- Job: the frame of a robot arm's two-finger claw. It carries the servo on one face and two meshing cranks on the other.
- Datum: midway between the crank axes; x toward the fingertips, y toward the drive crank.
- Drive axis at (0, 13.5): a 20 mm servo horn passes through.
- Idler crank's pivot at (0, −13.5), link pivots at (20, ±5): 4 mm shoulder screws, with as little play as will turn.
- Servo posts, M3: (±5, −1) and (±5, 48.5). The first two lie under the cranks, the idler only 0.1 mm off the plate.
- Wrist: two M3 screws at (−18.5, ±5). A screw head stands behind x = −23.
- Loads: 1.08 N m from the servo; 0.31 N m of bending at the wrist.
- One per claw, 10,000 a year.

Everything mounts on one plane, so a flat blank does the job: 2.5 mm 5052-H32, pierced and blanked. The bending at the wrist screws is 310/(16.1 × 2.5²/6) = 18 MPa, with both holes taken off the width.

The three pivot holes are reamed to 4 mm after piercing, because play there would let the fingers splay. The horn passes through a 21 mm hole, with 0.5 mm all round and a 26 mm ring of metal about it.

The two servo posts under the cranks get countersunk holes, 6.8 mm across, so their screws lie flush. The countersink is 1.8 mm deep and leaves 0.7 mm of the plate. The outer posts are clear of the cranks and have plain 3.2 mm holes.

A 17 mm arm reaches y = 52.5 for the outer posts, with a slot 7 mm wide along it. The back edge stops at x = −22.5, short of the wrist's screw head.

CAD program (build123d, mm):

```python
"""Claw plate. Its gear side on z = 0."""

from build123d import *

CORNER_R = 3
SCREW_HOLE = 3.2
SHAFT_X = 10.25  # the servo's shaft, either way from the middle
LUG_PITCH = (49.5, 10)  # standard-size servo
CLAW_T = 2.5
PIVOT_D = 4  # reamed for shoulder screws: crank and link lie only 8.5 apart, so each 0.1 of play in any one pivot would splay a finger by 0.7 degrees
GEAR_MODULE = 1.5
GEAR_TEETH = 18  # to the full circle
GEAR_Y = GEAR_MODULE * GEAR_TEETH / 2
LINK_PIVOT = (20, 5)
PLATE_FRONT = (25, 7.5)
PLATE_BACK = (-22.5, 8.5)
PLATE_SIDE = 20.5
PLATE_ARM_W = 17
PLATE_ARM_END = 52.5
PLATE_SLOT = (7, 26.5, 43.5)  # width, from, to
PLATE_WINDOW = (13, 7.5)  # x, diameter
PLATE_SPARE_X = -12
PLATE_HORN_HOLE = 21
PLATE_RING_D = 26
COUNTERSINK_D = 6.8  # ISO 10642 M3, flush under the gears
FOOT_SCREW = (-18.5, 5)


def rounded_outline(corners):
    """A flat outline through corners (x, y, radius)."""
    with BuildSketch() as outline:
        Polygon(*[c[:2] for c in corners], align=None)
        for x, y, r in corners:
            if r:
                fillet(outline.vertices().sort_by_distance((x, y, 0))[0], r)
    return outline.sketch


INNER_POSTS = [(side * LUG_PITCH[1] / 2, GEAR_Y + SHAFT_X - LUG_PITCH[0] / 2) for side in (-1, 1)]
OUTER_POSTS = [(side * LUG_PITCH[1] / 2, GEAR_Y + SHAFT_X + LUG_PITCH[0] / 2) for side in (-1, 1)]
LINK_PIVOTS = [(LINK_PIVOT[0], side * LINK_PIVOT[1]) for side in (1, -1)]
PLATE_PIVOTS = [(0, -GEAR_Y), *LINK_PIVOTS]
FOOT_SCREWS = [(FOOT_SCREW[0], side * FOOT_SCREW[1]) for side in (1, -1)]

(front_x, front_y), (back_x, back_y), arm, (slot_w, slot_from, slot_to) = PLATE_FRONT, PLATE_BACK, PLATE_ARM_W / 2, PLATE_SLOT
with BuildPart() as plate:
    with BuildSketch():
        add(rounded_outline([(0, -PLATE_SIDE, 2 * CORNER_R), (front_x, -front_y, CORNER_R), (front_x, front_y, CORNER_R), (arm, PLATE_SIDE, 0), (arm, PLATE_ARM_END, CORNER_R),
                             (-arm, PLATE_ARM_END, CORNER_R), (-arm, PLATE_SIDE, 0), (back_x, back_y, CORNER_R), (back_x, -back_y, CORNER_R)]))
        with Locations((0, GEAR_Y)):
            Circle(PLATE_RING_D / 2)
            Circle(PLATE_HORN_HOLE / 2, mode=Mode.SUBTRACT)
        with Locations((0, (slot_from + slot_to) / 2)):
            RectangleRounded(slot_w, slot_to - slot_from, CLAW_T / 2, mode=Mode.SUBTRACT)
        with Locations((PLATE_WINDOW[0], 0)):
            Circle(PLATE_WINDOW[1] / 2, mode=Mode.SUBTRACT)
    extrude(amount=CLAW_T)
    with Locations(*PLATE_PIVOTS):
        Hole(PIVOT_D / 2)
    with Locations((PLATE_SPARE_X, 0), *FOOT_SCREWS, *OUTER_POSTS):
        Hole(SCREW_HOLE / 2)
    with Locations(*[Location(p) * Rot(180, 0, 0) for p in INNER_POSTS]):
        CounterSinkHole(SCREW_HOLE / 2, COUNTERSINK_D / 2, counter_sink_angle=90)

result = plate.part
```
